- Carries a tilting camera's servo and a compass at the front of an electronics tray, and steadies the tray in its housing.
- Datum: the tilt axis, on the centre line; x sideways, y forward, z up.
- Housing: a 66 mm bore, slid on from the front.
- Tray: top face at z -12, ending at y -34; ST2.9 screws from below at x ±14, y -39.
- Servo: body 22.8 by 12.2, centred at y -5.3, z 0. Its ears rest on a face at x 0, with ST2.2 screws 27.8 apart along y. It stalls at 0.18 N m.
- The camera's holder swings 45 degrees each way; its back passes 13.5 from the axis, and the screw heads on it 13.
- Compass: a 22 by 10 board, two ST2.2 screws 16 apart, high up and away from the tray's currents.
- Leads pass from tray to camera.
- Dry air. 100 a year.

Disc, foot and servo web point three ways, and only 100 are needed, so I print them in one piece of PA12, which also takes tapping screws.

The disc, 4 mm thick, stands at the tray's end. At 65.4 mm across it has 0.3 mm all round in the bore, enough to slide and still steady the tray. A 1 mm chamfer leads the housing on. Two windows of 18 by 16 let the leads through. The compass screws into the disc at z 22, 34 mm above the tray.

A foot 38 wide and 9 high sits on the tray, with pilots of 2.3 mm for its two screws.

The web is 7.5 mm thick and 24 high, with an opening 0.5 mm larger than the servo. Stall torque puts only 0.18 / 0.0278 = 6.5 N on each ear screw. The web's nose is a 12 mm radius about the tilt axis, so the holder's screw heads clear it by 1 mm at every angle.

CAD program (build123d, mm):

```python
"""Camera mount. Its disc steadies the tray's nose in the housing; its web carries the servo. Origin on the tilt axis."""

from build123d import *

PILOT_D, SMALL_PILOT_D = 2.5, 1.7  # for ST2.9 and ST2.2 tapping screws
STERN_Y = -141
TUBE_L = 186
COLLAR_T = 12
BOW_Y = STERN_Y + COLLAR_T + TUBE_L  # where the tube behind the housing ends; all _Y values run from the vehicle's middle
BARREL_L = 91
BARREL_BORE = 66
DOME_FLANGE_T = 4
TRAY_Z = -14
TRAY_T = 2
TRAY_END_Y = 118
TRAY_TOP = TRAY_Z + TRAY_T
COMPASS_HOLES = 16
COMPASS_Z = 22
TILT_Y = BOW_Y + BARREL_L + DOME_FLANGE_T
MOUNT_T, MOUNT_FOOT_L, MOUNT_FOOT_H, MOUNT_SCREW_X, MOUNT_NOSE_R, MOUNT_WEB_T = 4, 10, 9, 14, 12, 7.5
SERVO_L = 22.8
SERVO_W = 12.2
SERVO_AXIS = 6.1
SERVO_HOLES = 27.8
SERVO_MID = SERVO_AXIS - SERVO_L / 2
UP, DOWN = (Align.CENTER, Align.CENTER, Align.MIN), (Align.CENTER, Align.CENTER, Align.MAX)
BOTH = (-1, 1)


def drill(places, d, depth):
    with Locations(*places):
        Cylinder(d / 2, depth, align=DOWN, mode=Mode.SUBTRACT)


MOUNT_SCREWS = [(i * MOUNT_SCREW_X, TRAY_END_Y - MOUNT_FOOT_L / 2) for i in BOTH]
COMPASS_SCREWS = [(i * COMPASS_HOLES / 2, 0) for i in BOTH]

back = TRAY_END_Y - TILT_Y
with BuildPart() as mount:
    with BuildSketch(Plane.XZ.offset(-back)):
        Circle(BARREL_BORE / 2 - 0.3)
        with Locations(*[(i * 17, 6) for i in BOTH]):
            RectangleRounded(18, 16, 4, mode=Mode.SUBTRACT)
        with Locations(*[(x, COMPASS_Z) for x, _ in COMPASS_SCREWS]):
            Circle(SMALL_PILOT_D / 2, mode=Mode.SUBTRACT)
    extrude(amount=-MOUNT_T)
    chamfer(mount.faces().sort_by(Axis.Y)[-1].outer_wire().edges(), 1)
    with Locations((0, back - MOUNT_FOOT_L / 2, TRAY_TOP)):
        Box(2 * MOUNT_SCREW_X + 10, MOUNT_FOOT_L, MOUNT_FOOT_H, align=UP)
    with BuildSketch(Plane.YZ):
        Circle(MOUNT_NOSE_R)
        Rectangle(-back, 2 * MOUNT_NOSE_R, align=(Align.MAX, Align.CENTER))
        with Locations((SERVO_MID, 0)):
            Rectangle(SERVO_L + 0.5, SERVO_W + 0.5, mode=Mode.SUBTRACT)
            with GridLocations(SERVO_HOLES, 0, 2, 1):
                Circle(SMALL_PILOT_D / 2, mode=Mode.SUBTRACT)
    extrude(amount=-MOUNT_WEB_T)
    drill([Pos(x, y - TILT_Y, TRAY_TOP + MOUNT_FOOT_H) for x, y in MOUNT_SCREWS], PILOT_D - 0.2, MOUNT_FOOT_H)

result = mount.part
```
